- Two of these, left and right, turn a 2.5 inch drive and a plastic front into a unit that slides into a server.
- Datum: the drive's connector face, side face and mid-height.
- Drive: 69.85 x 100.45 x 15 mm; M3 side holes 14 and 90.6 mm from the connector face, 4.5 mm below mid-height. Screw heads are 5.5 mm across and 1.1 mm high.
- Bay: 77 x 19 mm inside. The front face of its frame is 110 mm from the connector face; this frame must stop the drive before its socket does.
- The plastic front has two 2 mm studs on each side, at 104 mm, 5.2 mm above and below mid-height.
- A lever's 4 mm thick fork passes out through one side, in front of 100 mm.
- Push on the front: up to 100 N.
- 80,000 a year.

At 80,000 a year I want one rail for both sides. So it is symmetrical about mid-height, with screw holes above and below, and the other side simply gets it turned over.

It is a channel of 0.8 mm galvanised steel, 108.5 mm long. The web lies against the drive. The flanges point outward and stand 2.15 mm proud of the web, so the 1.1 mm screw heads stay inside them. The channel is 18.7 mm high, which leaves 0.15 mm above and below in the bay. Its rear corners taper over the first 4.5 mm and more, to find the opening.

At the front, each flange has an ear that reaches 1.45 mm past the bay's edge and meets the frame. A push of 100 N puts 25 N on each of four ears, about 40 MPa at the root.

Two 2.1 mm holes take the front's studs, which are heat-staked. A 5 mm slot in the web lets the fork through. A progressive die does all of it.

The part in CadQuery (millimetres):

```python
"""Carrier rail, as it stands on the drive's +x side.

x = 0 is the middle of the drive's width, so its side face is at x = 34.925.
The connector face is at y = 410, and +y is the front. z = 0 is mid-height.
"""

import cadquery as cq

HEIGHT = 40
FRONT = 520
T = 1
SCREW_HOLE = 3.2
BAY_Z = 20
LID_Z = HEIGHT - T
DRIVE_Y = 410
DRIVE_HOLES = (14, 90.6)
DRIVE_HOLE_Z = 4.5
RAIL_X, RAIL_T, RAIL_TIP, RAIL_Y, RAIL_NOSE = 35, 0.8, 37.95, (414, 522.5), 4.5
STAKE_D = 2
STAKE_Z = 5.2
CARRIER_SEAM = 514

STAKES = [(CARRIER_SEAM, way * STAKE_Z) for way in (-1, 1)]

web, z, (nose, end) = RAIL_X + RAIL_T / 2, (LID_Z - BAY_Z - RAIL_T) / 2 - 0.15, RAIL_Y
bend = (web + 1.5 * RAIL_T, z - 1.5 * RAIL_T)
bottom, top = z - RAIL_T / 2, z + RAIL_T / 2

# upper half of the bent sheet
rail = (
    cq.Workplane("XZ", origin=(0, nose, 0))
    .moveTo(RAIL_X, 0)
    .lineTo(RAIL_X, bend[1])
    .tangentArcPoint((bend[0], top), relative=False)
    .lineTo(RAIL_TIP, top)
    .lineTo(RAIL_TIP, bottom)
    .lineTo(bend[0], bottom)
    .tangentArcPoint((RAIL_X + RAIL_T, bend[1]), relative=False)
    .lineTo(RAIL_X + RAIL_T, 0)
    .close()
    .extrude(nose - end)
)

# this ear meets the bay's frame before the drive bottoms in its socket
ear = (
    cq.Workplane("XY", origin=(RAIL_TIP, FRONT, bottom))
    .box(2, end - FRONT, RAIL_T, centered=False)
)
rail = rail.union(ear)

# the nose tapers round the bend
corner = (
    cq.Workplane("XZ", origin=(bend[0], nose, bend[1]))
    .moveTo(-1, 1)
    .rect(2, 2)
    .twistExtrude(-RAIL_NOSE, 90, combine=False)
)
flat = (
    cq.Workplane("XY", origin=(0, 0, bottom))
    .polyline([
        (bend[0], nose),
        (bend[0], nose + RAIL_NOSE),
        (RAIL_TIP, nose + RAIL_NOSE + 3),
        (RAIL_TIP, nose),
    ])
    .close()
    .extrude(RAIL_T)
)
rail = rail.cut(corner).cut(flat)
rail = rail.union(rail.mirror("XY"))

# drive screws, front slot and stakes in the web
side = cq.Workplane("YZ", origin=(RAIL_X, 0, 0))
screws = (
    side.pushPoints([(DRIVE_Y + y, way * DRIVE_HOLE_Z) for y in DRIVE_HOLES for way in (-1, 1)])
    .circle(SCREW_HOLE / 2)
    .extrude(RAIL_T)
)
slot = side.moveTo((510 + end) / 2, 0).rect(end - 510, 5).extrude(RAIL_T)
stakes = side.pushPoints(STAKES).circle((STAKE_D + 0.1) / 2).extrude(RAIL_T)
rail = rail.cut(screws).cut(slot).cut(stakes)

result = rail
```
